- Closes the end of the moulded PA6 tower inside a three-pole outdoor socket, holds a sealing ring in place and guides the plug's pins.
- Datum: the tower's end face and axis.
- Behind the face the tower has a 14.3 mm seat, 2 mm long, with a 14 × 1.5 mm O-ring.
- Three blind holes in the face, 2.4 mm across, at radius 4.8, at 60, 180 and 300°.
- Pins of 3 mm enter at radius 4.5, at 0, 120 and 240°.
- The plug's shroud, 16.6 mm inside, slides over the cap.
- Drawing the plug may drag the ring against the cap with up to 100 N.
- Permanent joint; 230 V between pins; -40 to +85 °C.
- Quantity: 200,000 a year.

The cap is a 16.3 mm disc, 1.6 mm thick. That leaves 0.15 mm a side inside the shroud and stands 1.0 mm above the O-ring's seat, enough to hold the 1.5 mm cord.

PA6 V0 welds to the PA6 tower, and ultrasonic welding needs no screw or adhesive in this small space. Three pegs enter the blind holes. Each is 2.2 mm at the tip to find its hole, then 2.6 mm over the last 0.8 mm, so 0.1 mm a side melts as it is pressed in. The weld area is about 3 × π × 2.4 × 0.8 = 18 mm², so 100 N gives 5.5 MPa.

The pin holes are 3.4 mm and open to 4.4 mm at the front, to catch a pin slightly off centre. The injection mould parts at the rear face, which keeps a seam off the rim that the shroud passes.

CAD program (CadQuery, mm):

```python
"""Tower cap."""

from math import radians, tan
import cadquery as cq

draft = 0.6
slope = tan(radians(draft))
edge = 0.25
tower_d = 16.3
pin_hole = 3.4
cap_t, cap_land, coring_d, coring_r, peg_l, weld_l, weld_grip = 1.6, 1, 2.4, 4.8, 2, 0.8, 0.2
pole_r = 4.5
poles = 3


def half(*corners):
    """A half section through (radius, z) corners."""
    return cq.Workplane("XZ").polyline(corners).close()


# Closes the face O-ring's groove and leads the pins in; its pegs are ultrasonic shear joints in the tower's coring
peg = (coring_d + weld_grip) / 2
cap = half(
    (0, 0), (tower_d / 2, 0), (tower_d / 2 - slope * cap_land, cap_land), (tower_d / 2 - 2 * edge, cap_t), (0, cap_t)
).revolve(360, (0, 0, 0), (0, 1, 0))

weld_peg = half(
    (0, 0), (0, -peg_l), (peg - weld_grip, -peg_l), (peg - weld_grip, -weld_l - weld_grip), (peg, -weld_l), (peg, 0)
).revolve(360, (0, 0, 0), (0, 1, 0)).val()
pegs = cq.Workplane("XY").polarArray(coring_r, 180, 360, poles).eachpoint(lambda place: weld_peg.moved(place))

pin_lead = half(
    (0, 0), (pin_hole / 2, 0), (pin_hole / 2 + slope * cap_land, cap_land), (pin_hole / 2 + 2 * edge, cap_t), (0, cap_t)
).revolve(360, (0, 0, 0), (0, 1, 0)).val()
pin_holes = cq.Workplane("XY").polarArray(pole_r, 0, 360, poles).eachpoint(lambda place: pin_lead.moved(place))

result = cap.union(pegs).cut(pin_holes)
```
